Each strap cuff on a prosthetic arm needs a buckle that the wearer tightens by pulling the strap's tail and frees with one finger of the same hand. There are four per arm, 200 a year.

It sits on the flat end of a webbing wing, 24 mm wide and 1.5 mm thick. Measure from the buckle's rear edge along the wing: the wing ends at 13 mm. Two blind posts come up through it at 7 mm, 9 mm apart across. They are 4 mm thick, reach 4.75 mm above the wing and take M3 screws, 6 mm long, from outside.

The strap is 28 mm wide and 1.5 mm thick. It arrives from beyond the front edge, close to the limb, and its tail leaves the same way. It pulls with up to 140 N and must not creep. Keep within 45 mm across, 35 mm along and 10 mm above the wing. It gets sweat, and sleeves brush over it.

A pin buckle needs holes and steps, and a cam buckle needs a spring and lever. A ladder lock adjusts freely with one added piece. The strap passes under a toothed lip, round a rung and back, so the loaded run pinches its own tail against the teeth. By estimate the tail holds 1.5 times what pulls on it, still to be tested. Lifting the nose opens the pinch.

The rung sees up to 2 × 140 N over a 29 mm opening. That is 280 × 29 / 8 = 1.0 N m, or about 160 MPa in a 4 mm steel dowel; a plastic rung of that size would break. The dowel is bonded in a blind seat drilled through one cheek into the other.

The body is solid PETG, 37 × 28 × 7 mm, with rounded top edges. It is printed top face down, so the lip and its teeth point upward. The lip reaches 2.9 mm below the base, into the strap's path. Two counterbores underneath take the posts.

The part in build123d (millimetres):

```python
"""Anchor. A ladder lock: the strap turns round a steel rung, and its tail is pinched between the loaded run and the toothed lip under the nose."""

from math import cos, radians, sin
from build123d import *

SCREW_PITCH = 9
M3_HOLE = 3.4
POST_D = 4
POST_L = 6
POST_SQUEEZE = 1 / 6
WEBBING_T = 1.5
LAND_SCREW = 7
LAND_HOLES = [(side * SCREW_PITCH / 2, LAND_SCREW) for side in (1, -1)]
ANCHOR_W, ANCHOR_L, ANCHOR_T, ANCHOR_SLOT = 37, 28, 7, (12.5, 22.5)
RUNG_L = 35
RUNG_SEAT = 4.1
RUNG_AT = (17.5, 3.5)
LIP_AT, LIP_R, LIP_TEETH, LIP_TOOTH = (21, -1.4), 1.5, 8, 1.4
STRAP_W = 28


def polar(r, angle, about=(0, 0)):
    return about[0] + r * cos(radians(angle)), about[1] + r * sin(radians(angle))


def post_seat(layers):
    """How deep a post's barrel goes into what the webbing is screwed to."""
    return POST_L - layers * WEBBING_T * (1 - POST_SQUEEZE)


(start, end), (y, z), inside = ANCHOR_SLOT, LIP_AT, STRAP_W / 2 + 0.5
with BuildPart() as anchor:
    with BuildSketch():
        RectangleRounded(ANCHOR_W, ANCHOR_L, 3, align=(Align.CENTER, Align.MIN))
    extrude(amount=ANCHOR_T)
    fillet(anchor.edges().group_by(Axis.Z)[-1], 1.5)
    with Locations((0, start)):
        Box(2 * inside, end - start, ANCHOR_T, align=(Align.CENTER, Align.MIN, Align.MIN), mode=Mode.SUBTRACT)
    with BuildSketch(Plane.YZ):
        back, under = polar(LIP_R, 150, LIP_AT), polar(LIP_R, 300, LIP_AT)
        with BuildLine():
            Polyline(under, (ANCHOR_L - 3, 0), (ANCHOR_L - 3, RUNG_AT[1]), (end, RUNG_AT[1]), back)
            ThreePointArc(back, polar(LIP_R, 225, LIP_AT), under)
        make_face()
    extrude(amount=inside + 2, both=True)
    with Locations((0, y, z - LIP_R)), GridLocations(STRAP_W / LIP_TEETH, 0, LIP_TEETH + 1, 1):
        Box(LIP_TOOTH, 6, LIP_TOOTH, rotation=(0, 45, 0), mode=Mode.SUBTRACT)
    with Locations(Plane.YZ.offset(ANCHOR_W / 2)), Locations(RUNG_AT):
        Hole(RUNG_SEAT / 2, RUNG_L)
        with Locations((0, 0, -RUNG_L)):
            Cone(0, RUNG_SEAT / 2, 0.3 * RUNG_SEAT, align=(Align.CENTER, Align.CENTER, Align.MAX), mode=Mode.SUBTRACT)
    with Locations(Rot(0, 180, 0)), Locations(*LAND_HOLES):
        CounterBoreHole(M3_HOLE / 2, POST_D / 2, post_seat(1))

result = anchor.part
```
